- Last gear and output shaft of a servo: 6.9 N·m, plus a 276 N side pull at z 55.5.
- Datum: z from the servo's underside, on the shaft's axis. Millimetres.
- Driven 3 : 1 by a pinion of 10 teeth, module 0.8, 20°, shift +0.4, 16 away, z 36.4–42.3. On that same axis a 24.4 wheel turns at z 31.9–33.4 and a 22.3 wheel at z 42.3–45.6.
- Bearings: 6 × 13 × 5 at z 26–31; 8 × 16 × 4 at z 46.2–50.2. Both must slide off by hand.
- O-ring 8 × 1.5 above the upper bearing; cover ends at z 52.9.
- Arm: 15-tooth, 7.6 spline with M3 screw, from z 52.9; nothing above z 61.
- From below, a sensor coupling 7.5 long, head 4.1 × 2.5 uppermost, starts at z 26.
- Stop pin 3.5 × 10, radius 7.2, foot z 31.5.
- 30,000 a year.

The full torque crosses from teeth to spline here, so wheel, shaft and spline are one piece of stainless 420, cold-headed near shape, machined, hardened, and ground on the bearing seats.

Thirty teeth give 3 : 1, on a face of 5.8 mm. The seats are 5.99 and 7.99 mm, 0.01 mm under the bores, so the bearings slide. The upper shoulder is 9 mm across and passes 0.3 mm from the neighbouring wheel.

The spline is shaped, not hobbed, and needs only a 0.8 mm neck for the tool, hidden inside the cover. At that neck, 5.9 mm outside and 3 mm inside, torsion is 6,900 / 37.6 = 184 MPa. The M3 thread is 7 mm deep.

The stop pin's hole leaves 1.7 mm to the tooth roots. A 4 mm socket, 9 mm deep, takes the coupling and leaves at least 0.85 mm of wall in the lower seat.

The part in CadQuery (millimetres):

```python
"""Output gear. Wheel, shaft and spline in one piece; z is the height in the servo."""

import cadquery as cq
from math import acos, asin, cos, pi, radians, sin, tan

Z_TOP = 52.5
ROOT_R = 0.5
Z_FLOOR = 31
RING_H = 0.4


class Gear:
    def __init__(self, module, teeth, shift, backlash):
        self.module, self.teeth, self.shift, self.backlash = module, teeth, shift, backlash
        self.pitch_d = module * teeth
        self.tip_d = self.pitch_d + 2 * module * (1 + shift)
        self.root_d = self.tip_d - 4.5 * module


class Bearing:
    def __init__(self, bore, outside, width, ring, shoulder):
        self.bore, self.outside, self.width, self.ring, self.shoulder = bore, outside, width, ring, shoulder


PRESSURE_ANGLE, SHIFT = 20, 0.4
STAGES = [(Gear(m, small, SHIFT, play / 2), Gear(m, large, -SHIFT, play / 2))
          for m, small, large, play in ((0.3, 12, 80, 0.06), (0.4, 13, 56, 0.05), (0.6, 10, 36, 0.04), (0.8, 10, 30, 0.04))]
PINION, WHEEL = zip(*STAGES)  # 0: the motor's pinion and the wheel of gear 1 ... 3: the pinion of gear 3 and the output wheel
FACE = (1.5, 2, 3.3, 5.8)  # the wheels' widths
Z_WHEEL = (31.9, 33.9, 42.3, 36)  # and their undersides
FLOAT = 0.1
SPLINE_D, SPLINE_TEETH, SPLINE_ROOT, SPLINE_TOOTH = 7.6, 15, 6, (0.95, 0.35)  # the 15-tooth 7.6 spline of 1/5-scale servo arms; widths at root and tip
Z_SHAFT, SPLINE_CHAMFER, NECK_D = 58.2, 0.4, 5.9
Z_SPLINE = Z_TOP + RING_H
ARM_THREAD, ARM_THREAD_L, ARM_DRILL, ARM_DRILL_L, ARM_SINK = 3, 7, 2.5, 9, 3.6  # M3 for the arm's screw
LOW_BEARING, HIGH_BEARING = Bearing(6, 13, 5, 8.2, 7), Bearing(8, 16, 4, 10.3, 9)  # 686 and 618/8, pressed into deck and cover
Z_LOW_BEARING, Z_HIGH_BEARING = Z_FLOOR - LOW_BEARING.width, 46.2
LOW_SEAT, HIGH_SEAT = LOW_BEARING.bore - 0.01, HIGH_BEARING.bore - 0.01  # ground to g6, so that cover and gear lift off by hand
RELIEF_W, RELIEF_DEPTH, SEAT_CHAMFER = 0.8, 0.15, 0.2
Z_HIGH_SHOULDER = Z_HIGH_BEARING - 2 * FLOAT
SOCKET_D, SOCKET_L = 4, 9  # holds the sensor coupling
STOP_R = 7.2
STOP_D = 3.5


def polar(r, angle):
    """The point at a radius and an angle in radians."""
    return r * cos(angle), r * sin(angle)


def turned(outline):
    """A solid of revolution about z through (diameter, z) points."""
    return (cq.Workplane("XZ")
            .polyline([(d / 2, z) for d, z in outline]).close()
            .revolve(360, (0, 0, 0), (0, 1, 0)))


def drilled(d, mouth, end):
    """A blind hole on the axis with the drill's point beyond its end."""
    point = d / 2 / tan(radians(59)) * (1 if end > mouth else -1)
    return turned([(0, mouth), (d, mouth), (d, end), (0, end + point)])


def teeth(gear, z):
    """Outline of involute spur teeth at height z. A pinion has a tooth on +x, a wheel a gap."""
    angle = radians(PRESSURE_ANGLE)
    base, root, tip = gear.pitch_d / 2 * cos(angle), gear.root_d / 2, gear.tip_d / 2
    thickness = gear.module * (pi / 2 + 2 * gear.shift * tan(angle)) - gear.backlash
    involute = lambda a: tan(a) - a
    half = lambda r: thickness / gear.pitch_d + involute(angle) - involute(acos(min(base / r, 1)))
    knee, foot = root + gear.module / 4, pi / gear.teeth - gear.module / 5 / root
    start = max(base, knee)
    flank = [start + (tip - start) * (k / 4) ** 1.5 for k in range(5)]
    pitch = 2 * pi / gear.teeth
    first = pitch / 2 if gear.shift < 0 else 0

    section = cq.Workplane("XY", origin=(0, 0, z)).moveTo(*polar(root, first - foot))
    for k in range(gear.teeth):
        middle = first + k * pitch
        at = lambda r, side: polar(r, middle + side * half(r))
        section = section.radiusArc(at(knee, -1), gear.module / 2)
        if start > knee:
            section = section.lineTo(*at(start, -1))
        section = (section
                   .spline([at(r, -1) for r in flank[1:]], includeCurrent=True)
                   .threePointArc(polar(tip, middle), at(tip, 1))
                   .spline([at(r, 1) for r in flank[-2::-1]], includeCurrent=True))
        if start > knee:
            section = section.lineTo(*at(knee, 1))
        section = (section
                   .radiusArc(polar(root, middle + foot), gear.module / 2)
                   .threePointArc(polar(root, middle + pitch / 2), polar(root, middle + pitch - foot)))
    return section.close()


def spline_section(z):
    """Outline at height z of teeth with straight flanks that taper from root to tip."""
    r0, r1 = SPLINE_ROOT / 2, SPLINE_D / 2
    root, tip = asin(SPLINE_TOOTH[0] / SPLINE_ROOT), asin(SPLINE_TOOTH[1] / SPLINE_D)
    pitch = 2 * pi / SPLINE_TEETH
    section = cq.Workplane("XY", origin=(0, 0, z)).moveTo(*polar(r0, -root))
    for k in range(SPLINE_TEETH):
        middle = k * pitch
        section = (section
                   .lineTo(*polar(r1, middle - tip))
                   .lineTo(*polar(r1, middle + tip))
                   .lineTo(*polar(r0, middle + root))
                   .threePointArc(polar(r0, middle + pitch / 2), polar(r0, middle + pitch - root)))
    return section.close()


low, high, c, z_neck = LOW_BEARING, HIGH_BEARING, SEAT_CHAMFER, Z_SPLINE - RELIEF_W
low_neck, high_neck = low.bore - 2 * RELIEF_DEPTH, high.bore - 2 * RELIEF_DEPTH
shaft = turned([(0, Z_LOW_BEARING), (low.bore - 2 * c, Z_LOW_BEARING), (LOW_SEAT, Z_LOW_BEARING + c), (LOW_SEAT, Z_FLOOR - RELIEF_W),
                (low_neck, Z_FLOOR - RELIEF_W), (low_neck, Z_FLOOR), (low.shoulder, Z_FLOOR), (low.shoulder, Z_WHEEL[3]),
                (high.shoulder, Z_WHEEL[3]), (high.shoulder, Z_HIGH_SHOULDER), (high_neck, Z_HIGH_SHOULDER), (high_neck, Z_HIGH_SHOULDER + RELIEF_W),
                (HIGH_SEAT, Z_HIGH_SHOULDER + RELIEF_W), (HIGH_SEAT, z_neck - 2 * c), (SPLINE_D, z_neck), (NECK_D, z_neck), (NECK_D, Z_SPLINE),
                (0, Z_SPLINE)])

# The wheel, with a fillet to the shaft on both sides
z_wheel_top = Z_WHEEL[3] + FACE[3]
gear = (shaft
        .union(teeth(WHEEL[3], Z_WHEEL[3]).extrude(FACE[3]))
        .edges(cq.selectors.BoxSelector((-1, -1, Z_WHEEL[3] - 0.1), (1, 1, z_wheel_top + 0.1)))
        .fillet(ROOT_R))

# The spline is shaped and ends in a neck inside the cover, without a hob's run-out
spline_l, end_d = Z_SHAFT - Z_SPLINE, SPLINE_D - 2 * SPLINE_CHAMFER
chamfer_cone = turned([(0, Z_SPLINE), (end_d + 2 * spline_l, Z_SPLINE), (end_d, Z_SHAFT), (0, Z_SHAFT)])
gear = gear.union(spline_section(Z_SPLINE).extrude(spline_l).intersect(chamfer_cone))

gear = (gear
        .faces(">Z").workplane(origin=(0, 0, Z_SHAFT))
        .cskHole(ARM_THREAD, ARM_SINK, 90, depth=ARM_THREAD_L)
        .cut(drilled(ARM_DRILL, Z_SHAFT, Z_SHAFT - ARM_DRILL_L))
        .cut(drilled(SOCKET_D, Z_LOW_BEARING, Z_LOW_BEARING + SOCKET_L)))
stop = cq.Workplane("XY", origin=(STOP_R, 0, Z_WHEEL[3])).circle(STOP_D / 2).extrude(FACE[3])

result = gear.cut(stop)
```
